Two struts per robot, 80,000 a year, brace the cross axle that a drawing marker leans on. From the foot axle's centre, with x toward the tail and z up, the marker's axle lies at x = 46.3, z = 21.9 mm. Both are cross axles, 4.75 mm over 1.86 mm ribs; the ribs are turned 64.0° from level at the foot and 10.8° at the top, and neither axle may turn. A 4.95 mm pin hole is also needed 8 mm from the foot, at 64.0° above level. Each strut has a slot 8.2 mm wide between a beam and its neighbours. A hard start loads it with about 1 N along the line between the axles. It must slide on and off by hand.

The axles are √(46.3² + 21.9²) = 51.2 mm apart, which is no multiple of the 8 mm pitch, so a straight beam can't join them. A beam bent by 53.13°, with arms of 40 and 16 mm, spans √(49.6² + 12.8²) = 51.2 mm. Its end cross holes follow their arms, which gives the two rib angles, and the pin hole is the next one up the short arm.

The beam is 7.8 mm thick and wide, in ABS, parted in its middle plane with 0.6° of draft both ways. Pockets 1.6 mm deep between the holes, on both faces, thin the bar so that it cools with less sink.

The cross holes are 0.02 mm tight over only 2 mm in the middle and widen outward, so that a hand can push them on. The bend lies 10 mm off the line of the load, and 1 N there gives just 10 N mm.

The part in build123d (millimetres):

```python
"""Strut. The origin is on the marker's axle, in the middle plane; x runs down the long arm and z along the axles.

The foot axle is at x = 49.6, y = 12.8.
"""

import math
from build123d import *

PITCH = 8
PLAY = 0.1
UNIT = PITCH - 2 * PLAY
HOLE_D = 4.95
SEAT_D = 6.2
SEAT_H = 0.8
AXLE_D = 4.75
AXLE_RIB = 1.86
CROSS_D, CROSS_RIB, CROSS_LAND, CROSS_EASE, CROSS_FLARE = AXLE_D - 0.02, AXLE_RIB - 0.02, 2.0, (0.3, 0.03), 0.09
DRAFT, LAND = 0.6, 2.0  # a hole along the pull is parallel only this far each side of the parting
SLOPE = math.tan(math.radians(DRAFT))
BEAM_W, BEAM_RING = UNIT, 7.7
BEAM_RECESS = (2.4, 5.4, 1.6)
BEAM_SLIT = 1.0
BASE = (Align.CENTER, Align.CENTER, Align.MIN)
STRUT_HOLES = [(k * PITCH, 0) for k in range(6)] + [(5 * PITCH + 0.6 * k * PITCH, 0.8 * k * PITCH) for k in (1, 2)]


def cross(d=CROSS_D, rib=CROSS_RIB):
    with BuildSketch() as section:
        Rectangle(d + 1, rib)
        Rectangle(rib, d + 1)
        Circle(d / 2, mode=Mode.INTERSECT)
    return section.sketch


def turned(points):
    """A body of revolution about z from (radius, z) corners."""
    with BuildPart() as body:
        with BuildSketch(Plane.XZ):
            Polygon(*points, align=None)
        revolve(axis=Axis.Z)
    return body.part


def flared_cross(*levels):
    """A cross along z through (z, how much wider than its land it is there)."""
    with BuildPart() as room:
        for z, more in levels:
            with BuildSketch(Plane.XY.offset(z)):
                add(cross(CROSS_D + more, CROSS_RIB + more))
        loft(ruled=True)
    return room.part


def cross_mouth(z, way):
    """The lead-in of a cross hole that opens toward way at z."""
    r = CROSS_D / 2
    return turned([(0, z - way * 0.6), (r - 1.1, z - way * 0.6), (r - 0.5, z), (0, z)])


def cross_hole(length):
    """A cross hole along z: it grips in its middle and widens toward both faces."""
    end = length / 2
    half = [(CROSS_LAND / 2, 0), (CROSS_LAND / 2 + CROSS_EASE[0], CROSS_EASE[1]), (end, CROSS_FLARE)]
    with BuildPart() as hole:
        add(flared_cross(*[(-z, more) for z, more in half[::-1]], *half))
        add([cross_mouth(way * end, way) for way in (1, -1)])
    return hole.part


def beam_recess(depth):
    """The waisted pocket between two holes, from z = 0 down."""
    with BuildPart() as pocket:
        with BuildSketch():
            Rectangle(*BEAM_RECESS[:2])
        extrude(amount=-depth, taper=2 * DRAFT)
        with Locations((0, 0, -depth)), GridLocations(PITCH, 0, 2, 1):
            Cone(BEAM_RING / 2 + 2 * depth * SLOPE, BEAM_RING / 2, depth, align=BASE, mode=Mode.SUBTRACT)
    return pocket.part


holes = STRUT_HOLES
corners = [STRUT_HOLES[0], STRUT_HOLES[5], STRUT_HOLES[-1]]
cross_ends = True
slot = ()
thick = UNIT
cross_turn = 0

holes, corners, slot = ([Vector(p) for p in points] for points in (holes, corners, slot))
pairs = [(a, b) for a, b in zip(holes, holes[1:]) if [a, b] != slot]
ends = [(holes[0], holes[1]), (holes[-1], holes[-2])] if cross_ends else []
round_holes = [p for p in (holes[1:-1] if cross_ends else holes) if p not in slot]
top, bore, seat = thick / 2, HOLE_D / 2, SEAT_D / 2
land = min(LAND, top - SEAT_H - 0.4)

def along(a, b, share=0.5):
    return Location(a + (b - a) * share, math.degrees(math.atan2((b - a).Y, (b - a).X)))

with BuildPart() as beam:
    with BuildSketch():
        for a, b in zip(corners, corners[1:]):
            with Locations(along(a, b)):
                SlotCenterToCenter((b - a).length, BEAM_W)
    extrude(amount=top, taper=DRAFT)
    with Locations(*(Pos(Z=top) * along(a, b) for a, b in pairs)):
        add(beam_recess(min(BEAM_RECESS[2], top / 2)), mode=Mode.SUBTRACT)
    with Locations(*round_holes):
        add(turned([(0, 0), (bore, 0), (bore, land), (bore + 0.03, top - SEAT_H), (seat - 0.02, top - SEAT_H), (seat, top),
                    (0, top)]), mode=Mode.SUBTRACT)
    for d, depth in ((HOLE_D + 0.1, top), (SEAT_D, SEAT_H)) if slot else ():
        with BuildSketch(Plane.XY.offset(top)), Locations(along(*slot)):
            SlotCenterToCenter((slot[1] - slot[0]).length, d)
        extrude(amount=-depth, taper=DRAFT, mode=Mode.SUBTRACT)
    for end, inner in ends:
        with BuildSketch(Plane.XY.offset(top)), Locations(along(end, inner, 0.38)):
            Rectangle(1.8, BEAM_SLIT)
        extrude(amount=-SEAT_H, taper=2 * DRAFT, mode=Mode.SUBTRACT)
    mirror(about=Plane.XY)
    if ends:
        with Locations(*(along(end, inner, 0) for end, inner in ends)):
            add(cross_hole(thick), rotation=(0, 0, cross_turn), mode=Mode.SUBTRACT)

result = beam.part
```
